The power button of a drone's battery passes a finger's push from the case's top down to a small switch on the board, and shows the light of a lamp beside that switch. Datum (mm): top of the switch's plunger, on its axis, z up.
- Case roof: inner face z 9.0, outer face z 10.2.
- Opening in the roof: a slot with round ends, 10.3 x 4.7, long way across the battery. Its centre is 1.4 behind the switch's axis.
- The button goes in from inside the case before the board and must not fall out through the roof.
- Switch: plunger 2 across, 1.6 N, travel 0.25.
- The case must never hold the switch pressed, whatever the tolerances.
- Top level with the roof.
- Needed: 30,000 a year, for dry use at 0 to 35 °C.

Light has to come through, so the material is translucent polycarbonate, injection moulded in one piece.

The visible key is 10 x 4.4 mm, with 0.15 mm of room all round in the slot and 1° of taper. Under it a flange, 12 x 6.4 x 1 mm, is too large for the opening and keeps the button in the case. The flange's top lies 0.2 mm below the roof's inner face. That play is what keeps the case from pressing the switch: the button rests on the plunger alone. It also limits how far the key can tilt when someone presses its end.

A round peg, 2 mm at its tip and 7.8 mm long, reaches down to the plunger. It stands 1.4 mm off the key's centre, because the switch does. At 1.6 N it carries 0.5 MPa of plain pressure. A push on the key's centre, 1.4 mm off the peg's axis, also bends it: 1.6 x 1.4 = 2.2 N mm, which adds 2.9 MPa. Together that is 3.4 MPa, against the 60 MPa or so at which polycarbonate yields, so it can stay as thin as the plunger.

CAD program (CadQuery, mm):

```python
"""Battery button. The brief's datum, the top of the switch's plunger, lies at (0, 56.8, 37.8) here; +y points to the back."""

import math
import cadquery as cq

WALL = 1.2  # shells and covers
DRAFT = 0.6  # degrees, on long faces
SPINE_TOP = 48
ROOF_Z = SPINE_TOP - WALL
BAY_Z = 26
PACK_Z = BAY_Z + 0.1
BUTTON, BUTTON_Y = (10, 4.4), 58.2
SOCKET_H = 8.5
PACK_BOARD_Z = PACK_Z + 0.2 + SOCKET_H
SWITCH_H = 2
SWITCH_Y = 56.8
BUTTON_PLAY = 0.2
BOARD_T = 1


def lean(height, angle=DRAFT):
    return abs(height) * math.tan(math.radians(angle))


def peg(at, d, root, tip, draft=DRAFT):
    """A round boss that is d across at its tip and widens toward its root."""
    cone = cq.Solid.makeCone(d / 2, d / 2 + lean(tip - root, draft), root - tip, pnt=cq.Vector(*at, tip))
    return cq.Workplane(obj=cone)


SWITCH_Z = PACK_BOARD_Z + BOARD_T


def make_battery_button():
    """Rests on the switch, with play under the roof so that the case cannot hold it pressed."""
    flange = ROOF_Z - BUTTON_PLAY
    button = (
        cq.Workplane("XY", origin=(0, BUTTON_Y, flange - 1))
        .slot2D(BUTTON[0] + 2, BUTTON[1] + 2)
        .extrude(1)
    )
    cap = (
        cq.Workplane("XY", origin=(0, BUTTON_Y, flange))
        .slot2D(*BUTTON)
        .extrude(SPINE_TOP - flange, taper=1)
    )
    return button.union(cap).union(peg((0, SWITCH_Y), 2, flange - 1, SWITCH_Z + SWITCH_H))


result = make_battery_button()
```
